Each 5 µL step of a pipette's volume dial must be felt as a click, made by a sprung lever in an acetal star wheel with 20 notches, R7.1 at the roots and R8.1 at the rounded tips. Measured from the lever's fixed peg, Ø2.2 × 3 mm, the wheel's centre lies 13.5 mm along and 7.85 mm to one side; on the other side a coil spring (Ø2.6 inside, Ø3.6 outside) stands 4.8 mm along, with its fixed end 6 mm out, and pushes with 6 to 7 N when its length at rest is 5.2 mm. A rib 3.3 mm above the peg's foot limits the height, another spring of Ø3.2 passes 9.7 mm along and 4.6 mm out on the same side as the first, and 20,000 pipettes are made a year.

The lever is stiff and leaves the springing to the steel coil, so the click does not fade as plastic creeps. It is injection moulded in PA6, since unlike plastics wear less against each other than acetal on acetal.

The nose sits 13.5 mm from the peg, square to the wheel's centre. The spring's 6 to 7 N at 4.8 mm becomes 2.1 to 2.5 N there. The nose is a 61° wedge rounded to R0.3, narrower than the notch, so it touches both flanks and centres the wheel.

The arm is 3 mm thick, which leaves 0.3 mm under the rib. Its highest stress is where it is 1.9 mm deep, 6.5 mm from the nose: 2.5 × 6.5 / (3 × 1.9² / 6) = 9 MPa. The back lies 0.8 mm from the peg's line at the spring, which gives the 5.2 mm length. A tapered spigot, Ø2.3 at its root and 3.5 mm long, keeps the coil in place.

The model, in OpenSCAD:

```openscad
// Click pawl.

$fn = 96;

PLAY = 0.1;  // of the lever's hole on its peg, in diameter
CLICK_AT = [-3, -15.3];
CLICK_H = 3;
CLICK_LINE = 7.85;
CLICK_HUB_D = 4.2;
CLICK_PEG = 2.2;
CLICK_ROOT_R = 7.1;
CLICK_NOSE_R = 0.3;
// the spring's place along the pawl, and its two ends
CLICK_LEVER = 4.8;
CLICK_BACK = 0.8;
CLICK_SEAT = 6;
CLICK_ARM = sqrt(pow(norm(CLICK_AT), 2) - pow(CLICK_LINE, 2));
CLICK_SPRING = [0.5, 3.6];  // wire and outer diameter

eps = 0.01;

tip = CLICK_LINE - CLICK_ROOT_R + 0.2;
spigot = CLICK_SPRING[1] - 2 * CLICK_SPRING[0] - 0.3;

// A drafted pin of diameter d at z0, narrowing toward z1, with its root sunk by eps.
module peg(z0, z1, d, taper) {
    rotate_extrude()
        polygon([
            [0, z0 - eps],
            [d / 2, z0 - eps],
            [d / 2, z0],
            [d / 2 - (z1 - z0) * tan(taper), z1],
            [0, z1]
        ]);
}

module outline() {
    nose = atan2(1, tip + 0.75);  // half the angle of the nose
    nose_y = tip - CLICK_NOSE_R / sin(nose);
    steps = 32;

    difference() {
        union() {
            polygon(concat(
                [
                    [0, -CLICK_BACK],
                    [CLICK_LEVER + 2.2, -CLICK_BACK],
                    [CLICK_ARM - 2, -2],
                    [CLICK_ARM + 1, -2],
                    [CLICK_ARM + 1, -0.75]
                ],
                [
                    for (i = [0 : steps])
                        let (a = nose + (180 - 2 * nose) * i / steps)
                            [CLICK_ARM + CLICK_NOSE_R * cos(a), nose_y + CLICK_NOSE_R * sin(a)]
                ],
                [
                    [CLICK_ARM - 1, -0.75],
                    [5.5, 1.6],
                    [0, 1.6]
                ]
            ));
            circle(d = CLICK_HUB_D);
        }
        circle(d = CLICK_PEG + PLAY);
    }
}

module pawl() {
    linear_extrude(CLICK_H)
        outline();
    translate([CLICK_LEVER, 0, CLICK_H / 2])
        rotate([90, 0, 0])
            peg(CLICK_BACK, CLICK_SEAT - 1.7, spigot, 6);
}

pawl();
```
